- Holds one bearing of the universal joint between a mannequin's abdomen and chest.
- Datum: the joint's centre. The ear stands on the flank of a column that ends 22 mm from the datum and runs on away from it. The column is 26 mm wide between its two flanks and 22 mm deep.
- Two M4 threads in the flank, 30 and 42 mm from the datum.
- Bearing: 688, 8 × 16 × 5 mm, its axis through the datum and square to the flank, its inner face level with the flank.
- Load at the bearing: 516 N along the column's depth from trunk twist, reversing, and 545 N along the column.
- The ear must not creep on its column. It is fitted last, from the side, over the joint's pin.
- Forty a year.

The twist load reverses, and screws in clearance holes would let the ear creep. So its foot straddles the column with two lips, 4 mm thick and 3 mm high, with 0.05 mm of play in all. The lips take this load; the two countersunk M4 screws only clamp. Along the column their friction alone holds the 545 N: with 3,000 N in each screw and a coefficient of 0.15 it is 2 × 3,000 × 0.15 = 900 N.

The ear is milled from 6061 and black anodised. Its plate is 7 mm thick: 5 for the bearing and 2 for a lip with a 14 mm opening that holds the outer ring from outside. The seat is 15.99 mm, a light press fit, with a 0.4 mm lead-in.

Above the foot it narrows within 8 mm from 30 mm to the column's depth, 22 mm, and is rounded about the bearing. Where it has narrowed, 14 mm from the datum, 516 × 14 = 7,220 N mm acts on 7 × 22 mm, only 13 MPa. The foot is 28 mm long, which spreads the lips' load.

The model, in FreeCAD:

```python
"""Spine ear."""

import math
import FreeCAD as App
import Part
from FreeCAD import Vector

X = Vector(1, 0, 0)
CLEARANCE = {3: 3.4, 4: 4.5, 5: 5.5, 6: 6.6, 8: 9, 10: 11}
SUNK = 2.24  # ISO 10642: head over thread diameter
LEAD_IN = 0.4
PRESS = 0.01
SEAT_PLAY = 0.05


def clear(places, m, grip):
    """Clearance holes with the head's seat."""
    d, head = CLEARANCE[m], SUNK * m
    sink = (head - d) / 2
    tools = []
    for place in places:
        tools.append(Part.makeCylinder(d / 2, grip, place, X))
        tools.append(Part.makeCone(d / 2, head / 2, sink, place + X * (grip - sink), X))
    return tools


def outline(x, *corners):
    """A flat face at x through corners (y, z), or (y, z, radius) where they are rounded."""
    points, ends, edges = [Vector(x, *c[:2]) for c in corners], [], []
    for k, (p, corner) in enumerate(zip(points, corners)):
        come = (p - points[k - 1]).normalize()
        go = (points[(k + 1) % len(points)] - p).normalize()
        radius = corner[2] if corner[2:] else 0
        half = come.getAngle(go) / 2
        reach = radius * math.tan(half)
        middle = p + (go - come).normalize() * (radius / math.cos(half) - radius)
        ends.append((p - come * reach, middle, p + go * reach))
    for (_, _, last), (start, middle, end) in zip(ends[-1:] + ends, ends):
        if (start - last).Length > 1e-6:
            edges.append(Part.LineSegment(last, start).toShape())
        if (end - start).Length > 1e-6:
            edges.append(Part.Arc(start, middle, end).toShape())
    return Part.Face(Part.Wire(edges))


def both_sides(*corners):
    """The corners of a right half, then those of its mirror image."""
    return [*corners, *((-u, *rest) for u, *rest in reversed(corners))]


def block(x, y, z):
    return Part.makeBox(x[1] - x[0], y[1] - y[0], z[1] - z[0], Vector(x[0], y[0], z[0]))


BEARINGS = {"625": (5, 16, 5), "686": (6, 13, 5), "688": (8, 16, 5), "6004": (20, 42, 12)}


def seat(place, size, lip):
    """A bearing's seat with its lead-in, and the opening in the lip that stops it."""
    inside, outside, depth = BEARINGS[size]
    seat_r = (outside - PRESS) / 2
    opening = outside - round(0.3 * (outside - inside))
    return [
        Part.makeCylinder(seat_r, depth, place, X),
        Part.makeCylinder(opening / 2, depth + lip, place, X),
        Part.makeCone(seat_r + LEAD_IN, seat_r, LEAD_IN, place, X),
    ]


SPINE_W, SPINE_T, SPINE_GAP, EAR_T = 26, 22, 22, 7
EAR_FOOT, EAR_LIP, EAR_LIP_T = 28, 3, 4  # an ear's foot straddles its post with two lips, which bear the trunk's twist; its screws only clamp
EAR_BOLTS = [Vector(SPINE_W / 2, 0, -SPINE_GAP - z) for z in (8, 20)]
FAR = (-500, 500)

r, low, face = SPINE_T / 2, -SPINE_GAP - EAR_FOOT, SPINE_W / 2
profile = outline(face - EAR_LIP, *both_sides(
    (r + EAR_LIP_T, low, 2),
    (r + EAR_LIP_T, -SPINE_GAP),
    (r, 2 * EAR_LIP_T - SPINE_GAP, 10),
    (r, r, r),
))
ear = profile.extrude(X * (EAR_LIP + EAR_T))
ear = ear.cut(block((0, face), FAR, (-SPINE_GAP, FAR[1])))
ear = ear.cut(block((0, face), (-r - SEAT_PLAY / 2, r + SEAT_PLAY / 2), (low - 1, -SPINE_GAP)))
ear = ear.removeSplitter()
for tool in seat(Vector(face, 0, 0), "688", EAR_T) + clear(EAR_BOLTS, 4, EAR_T):
    ear = ear.cut(tool)

result = ear.removeSplitter()
Part.show(result)
```
